- Top of a small outrunner's rotor: joins shaft, magnet ring and propeller.
- Heights from the motor's foot. Steel ring: 20.6 mm outside, 18.6 mm bore, upper edge at 11.9; bonded on.
- Twelve magnets of 24 degrees, 1.1 mm thick, are glued inside the ring with their tops at 10.1. This part must space them while the glue sets.
- Shaft: 2.01 mm, pressed in until its collar meets this part at 10.9.
- Propeller: seat at 14.6, two M2 screws 5 mm apart that reach 2.4 mm below it.
- Coils reach 10.7 high and 7.3 mm out from the axis; stator radius 8 mm. They need cooling air.
- Full throttle: 37 mN m and 4.5 N of lift at 34,000 rpm.
- 8,000 a year.

Runout here becomes vibration, so the 2 mm shaft bore, the propeller seat and the spigot for the ring are turned in one chucking. The material is 7075 aluminium, light and strong enough for M2 threads.

The spigot is 18.56 mm in diameter and goes 2.8 mm into the ring. Its last millimetre is milled into a comb of twelve notches, which space the magnets and stop them at their height.

Eight spokes, 0.9 mm wide, join hub and rim, and the gaps between them let air through. Torque puts 37 mN m / 8.7 mm / 8 = 0.5 N on each. Over a span of 4.1 mm that bends it to about 9 MPa at most. The spokes rise toward the hub, and the rim between them is cut lower to save mass.

The hub is 8.6 mm in diameter and 3.7 mm long. Only 0.5 mm is left between shaft bore and screw threads. The standard screw spacing forces that, so overtightening is the risk.

The part in CadQuery (millimetres):

```python
"""Bell."""

from math import radians, sin, tan
import cadquery as cq

M2 = 2
BEARING_BORE = 2
RING_D = 20.6
RING_TOP = 11.9
RING_BORE = 18.6
POLES = 12
MAGNET_ARC = 24
GLUE_GAP = 0.02
SPIGOT_Z, SPIGOT_BORE, COMB_Z, WEB_Z, HUB_Z, BORE_LEAD_IN = 10.1, 17.4, 9.1, 11.4, 10.9, 0.2
RIM_Z, RIM_CHAMFER, SPOKE_Z, SEAT_Z, SEAT_D = 12.8, 0.9, (13.2, 13.8), 14.6, 8.6  # the spokes' tops at the rim and at the hub
SPOKES, SPOKE_W, VENT_R, VENT_CORNER = 8, 0.9, (4.6, 8.7), 0.8
PROP_SCREWS = 5


def turned(profile):
    """A solid of revolution about z through points (diameter, z)."""
    points = [(d / 2, z) for d, z in profile]
    return cq.Workplane("XZ").polyline(points).close().revolve(360, (0, 0, 0), (0, 1, 0))


def polar(tool, count, start=0):
    """Copies of a solid, evenly spaced about z."""
    return cq.Workplane("XY").polarArray(0, start, 360, count).eachpoint(lambda loc: tool.val().moved(loc))


def bell_sector(inner, outer):
    """What lies between two spokes, and between two radii."""
    half = 180 / SPOKES
    apex = SPOKE_W / 2 / sin(radians(half))
    wedge = [(apex, 0), (apex + RING_D, -RING_D * tan(radians(half))), (apex + RING_D, RING_D * tan(radians(half))), (apex, 0)]
    return cq.Sketch().circle(outer).circle(inner, mode="s").polygon(wedge, mode="i")


def bell_vent():
    return bell_sector(*VENT_R).vertices().filter(lambda v: abs(v.Center().y) > 0.1).fillet(VENT_CORNER).reset()


def bell_land():
    """The rim lies lower than the spokes that cross it."""
    return bell_sector(VENT_R[1] - 2, RING_D / 2 + 1.5)


def magnet_notch():
    """The gap between two teeth of the bell's comb, which spaces the magnets"""
    slope, play = tan(radians(MAGNET_ARC / 2)), GLUE_GAP
    near, far = SPIGOT_BORE / 2 - 1.5, RING_BORE / 2 + 1.2
    return (
        cq.Workplane("XY", origin=(0, 0, COMB_Z))
        .polyline([(near, -near * slope - play), (far, -far * slope - play), (far, far * slope + play), (near, near * slope + play)])
        .close()
        .extrude(SPIGOT_Z - COMB_Z)
    )


spigot, (at_rim, at_hub) = RING_BORE - 2 * GLUE_GAP, SPOKE_Z
bell = turned([(BEARING_BORE, HUB_Z + BORE_LEAD_IN), (BEARING_BORE + 2 * BORE_LEAD_IN, HUB_Z), (SEAT_D, HUB_Z), (SEAT_D, WEB_Z), (SPIGOT_BORE, WEB_Z),
               (SPIGOT_BORE, COMB_Z), (spigot - 0.4, COMB_Z), (spigot, COMB_Z + 0.2), (spigot, RING_TOP), (RING_D, RING_TOP), (RING_D, at_rim - RIM_CHAMFER),
               (RING_D - 2 * RIM_CHAMFER, at_rim), (SEAT_D, at_hub), (SEAT_D, SEAT_Z), (BEARING_BORE, SEAT_Z)])
for shape, z in ((bell_vent(), WEB_Z), (bell_land(), RIM_Z)):
    gap = cq.Workplane("XY", origin=(0, 0, z)).placeSketch(shape).extrude(SEAT_Z - z)
    bell = bell.cut(polar(gap, SPOKES, 180 / SPOKES))
bell = bell.cut(polar(magnet_notch(), POLES))
screws = (
    cq.Workplane("XY", origin=(0, 0, HUB_Z))
    .pushPoints([(0, -PROP_SCREWS / 2), (0, PROP_SCREWS / 2)])
    .circle(M2 / 2)
    .extrude(SEAT_Z - HUB_Z)
)
bell = bell.cut(screws)

result = bell
```
